Each charger holds two slide-in power units, one over the other, and each rests on a shelf of its own: 6,000 shelves a year. A unit is a stiff steel box 400 wide and 166 deep, 8 kg, pushed in from the front by hand. It must slide freely and not wander sideways.

Take z = 0 at the unit's underside, x from its middle, and depth from the mounting plate. Upright cheeks stand at x ±201.7, and the shelf is fixed to both. They are flat from 4 to 167 deep. An air window in each begins at z 12 and must stay open. Only 4 mm separates the lower unit's top from the upper one's underside. Each unit also blows cooling air down through five 8 mm holes at x 160, 50 to 122 deep; that air has to pass. Cables run under the lower shelf on four stick-on tie mounts, 19 square: at x -120 and 60, 150 deep, and at x 0, 80 and 110 deep. Inside an outdoor cabinet, out of the rain.

With 4 mm between units there is no height for a beam, and none is needed: the unit is itself stiff and as wide as the shelf, so it bears on the margins beside the cheeks. A tray of 1.2 mm galvanised DX51D, laser-cut with two bends, leaves 2.8 mm free above the lower unit.

The bends turn up a lip at each side. The lips are the weld faces and also the guides: 401 mm between them leaves the unit 0.5 mm of play a side. They end at z 11, 1 mm below the air windows.

The shelf runs from 6 to 167 mm deep, on the flat part of the cheeks.

Two windows of 150 x 100 lighten the floor, and one lies under the five air holes. They leave 30 mm between them and about 35 mm beside each lip, where the load goes down. The 30 mm bridge, and the strip of 31.5 mm in front of the windows, also seat the tie mounts. Their corners, the windows', are rounded by 10.

The model, in CadQuery:

```python
"""Rack shelf. z = 0 is the face that a module slides on, between the two lips."""

import cadquery as cq

THIN = 1.2
STOUT = 2
BACK = -20
PLATE_STANDOFF = 8
PLATE_Y = BACK - PLATE_STANDOFF - STOUT
MODULE_L = 400
MODULE_T = 1
MODULE_Y = -202
MODULE_PLAY = 0.5
RACK_HALF, RACK_DEPTH = MODULE_L / 2 + MODULE_PLAY + THIN, PLATE_Y - MODULE_Y - MODULE_T
SHELF_LIP = 11

INNER_R = THIN
OUTER_R = INNER_R + THIN

# Bent sheet: a floor with a lip at each end
shelf = (
    cq.Workplane("XZ")
    .workplane(offset=6)
    .moveTo(-RACK_HALF, SHELF_LIP)
    .vLineTo(OUTER_R - THIN)
    .tangentArcPoint((OUTER_R, -OUTER_R))
    .hLineTo(RACK_HALF - OUTER_R)
    .tangentArcPoint((OUTER_R, OUTER_R))
    .vLineTo(SHELF_LIP)
    .hLineTo(RACK_HALF - THIN)
    .vLineTo(INNER_R)
    .tangentArcPoint((-INNER_R, -INNER_R))
    .hLineTo(-RACK_HALF + OUTER_R)
    .tangentArcPoint((-INNER_R, INNER_R))
    .vLineTo(SHELF_LIP)
    .close()
    .extrude(RACK_DEPTH - 4 - 6)
)

# Two rounded windows through the floor
windows = (
    cq.Workplane("XY")
    .pushPoints([(x, -RACK_DEPTH / 2) for x in (-90, 90)])
    .rect(150, 100)
    .extrude(-THIN)
    .edges("|Z")
    .fillet(10)
)

result = shelf.cut(windows)
```
